- We need 20,000 a year of the fitting by which a 12 kV insulator is held at its waist and earthed.
- Inside: a 28 mm glass-epoxy rod, which runs through.
- Outside: a two-part steel band, 28 mm wide and 38 mm in bore, centred on the fitting's length. It must bear on this fitting, not on rubber. Each half touches over 140°, which leaves 20° free on either side of two opposite split lines.
- Silicone rubber, 38 mm outside, covers the rod on both sides of the band. It is injected in one shot after this fitting is on the rod, so it has to get past the fitting, and it must seal at both ends.
- Load: a 200 N shove across the insulator, 84 mm along from the band's middle, which is 16.8 Nm.
- Outdoors for years.

The band needs hard metal under it, since rubber would creep and let the bolts go slack. The rubber still has to pass, so that one shot fills both halves of the housing.

Two channels, 8 mm wide and 3 mm deep, run the full length on opposite sides. They lie under the band's split lines, where about 13 mm of the surface is not gripped anyway. 2 mm of metal is left beneath them.

The section is the same all along, so it is an aluminium extrusion, sawn to 37 mm. Only the ends are turned: a 34 mm spigot, 4 mm long, lets the rubber lap over 2 mm thick and finish flush. Between the spigots 29 mm of bare metal remains for the 28 mm band.

Between the channels, the wall under the band is 5 mm. The sleeve slides on with 0.3 mm of play and is crimped down to the rod.

CAD program (OpenSCAD, mm):

```openscad
// Centre sleeve.

$fn = 96;

TRUNK_D = 38;
ROD_D = 28;
// the band grips bare metal; the rubber runs through two channels
SLEEVE_L = 37;
CHANNEL_W = 8;
CHANNEL_H = 3;
// the rubber seals over the fittings' ends
SPIGOT_D = 34;
SPIGOT_L = 4;

play = 0;
channel_r = 0.5;
eps = 0.01;

module sleeve(outside, bore, length) {
    linear_extrude(length)
        difference() {
            circle(d = outside);
            circle(d = bore);
        }
}

// What a fitting's diameter is while its bore has this play on the rod.
function uncrimped(d, play) =
    round(100 * sqrt(pow(d, 2) + pow(ROD_D + play, 2) - pow(ROD_D, 2))) / 100;

module sleeve_section(play = 0) {
    difference() {
        circle(d = uncrimped(TRUNK_D, play));
        circle(d = ROD_D + play);
        for (side = [-1, 1])
            translate([0, side * uncrimped(TRUNK_D, play) / 2])
                offset(r = channel_r)
                    square([CHANNEL_W - 2 * channel_r, 2 * CHANNEL_H - 2 * channel_r], center = true);
    }
}

difference() {
    linear_extrude(SLEEVE_L)
        sleeve_section(play);
    for (z = [-eps, SLEEVE_L - SPIGOT_L])
        translate([0, 0, z])
            sleeve(2 * TRUNK_D, uncrimped(SPIGOT_D, play), SPIGOT_L + eps);
}
```
